A safety encoder must follow the steering angle of a driverless vehicle by way of a small gear. It carries no drive torque, only the encoder's own friction.

- It meshes with a steel ring gear: module 2, 120 teeth, 20° pressure angle, 20 mm face. The axes are 144 mm apart.
- Encoder shaft: 10 mm, with a flat 4 mm from its axis. Its shoulder is 12 mm above the ring gear's top face, and its end 9.7 mm below that face, with an M4 thread for a screw and a 20 mm washer.
- The ring gear turns ±95° at 45°/s.
- Play in the mesh may cost no more than 0.2° of steering angle, and the gear must not slip on its shaft.
- Dry, lightly greased, inside a guard.
- 25 a year.

The centre distance settles the teeth: 2 × 144 / 2 − 120 = 24, so the encoder turns five times as fast as the steering.

It is turned from C45 and hobbed, in the same class of steel as its mate. With almost no load, a 10 mm face is enough; it runs on the upper half of the ring gear's face. The teeth are cut 0.1 mm thin. If the ring's are too, the play is 0.2 mm at 120 mm radius, about 0.1° of steering.

A 28 mm hub, 12 mm long, rises from the teeth to the shaft's shoulder. The whole gear is 22 mm long, 0.3 mm more than the shaft, so the end washer clamps the gear and doesn't bottom on the shaft. An M4 set screw through the hub bears on the flat and stops it turning. The bore is plain, so no keyway has to be cut.

CAD program (FreeCAD, mm):

```python
"""Encoder pinion, hub up. The origin is on its axis, in the lower face of the teeth, 10 mm below the ring gear's top face."""

import math
import FreeCAD as App
import Part
from FreeCAD import Vector

LEAD_IN = 0.5
MODULE = 2
PINION_TEETH = 24
BACKLASH = 0.1
PICKUP_W = 10
PICKUP_HUB = (28, 12)
PICKUP_BORE = 10
UP = Vector(0, 0, 1)
SIDES = (-1, 1)


def polar(r, angle):
    return Vector(r * math.cos(math.radians(angle)), r * math.sin(math.radians(angle)), 0)


def gear_outline(teeth):
    """Involute spur teeth, 20 degrees, with a tooth on +x."""
    pitch, alpha = MODULE * teeth / 2, math.radians(20)
    base, root, tip = pitch * math.cos(alpha), pitch - 1.25 * MODULE, pitch + MODULE

    def involute(a):
        return math.tan(a) - a

    def half(r):
        return math.degrees((math.pi * MODULE / 2 - BACKLASH) / (2 * pitch) + involute(alpha) - involute(math.acos(min(base / r, 1))))

    foot, step = max(base, root + 0.3 * MODULE), 360 / teeth
    heel = half(foot) + math.degrees(0.2 * MODULE / root)
    edges = []
    for a in (k * step for k in range(teeth)):
        for s in SIDES:
            edges.append(Part.LineSegment(polar(root, a + s * heel), polar(foot, a + s * half(foot))).toShape())
            edges.append(Part.Arc(*[polar(r, a + s * half(r)) for r in (foot, pitch, tip)]).toShape())
        edges.append(Part.Arc(*[polar(tip, a + s * half(tip)) for s in (-1, 0, 1)]).toShape())
        edges.append(Part.LineSegment(polar(root, a + heel), polar(root, a + step - heel)).toShape())
    return Part.Face(Part.Wire(Part.sortEdges(edges)[0]))


top = PICKUP_W + PICKUP_HUB[1]
hub_r = PICKUP_HUB[0] / 2

# Teeth, hub and bore
pinion = gear_outline(PINION_TEETH).extrude(UP * PICKUP_W)
pinion = pinion.fuse(Part.makeCylinder(hub_r, top)).removeSplitter()
pinion = pinion.cut(Part.makeCylinder(PICKUP_BORE / 2, top + 2, Vector(0, 0, -1)))

# Lead-ins at both ends of the bore and around the top of the hub
rims = [e for e in pinion.Edges if e.isClosed() and abs(e.CenterOfMass.z - PICKUP_W) > 0.1]
pinion = pinion.makeChamfer(LEAD_IN, rims)

# Cross hole, from the -x side of the hub into the bore
drill = Part.makeCylinder(4 / 2, hub_r + 1, Vector(-hub_r - 1, 0, PICKUP_W + PICKUP_HUB[1] / 2), Vector(1, 0, 0))
pinion = pinion.cut(drill)

result = pinion
Part.show(result)
```
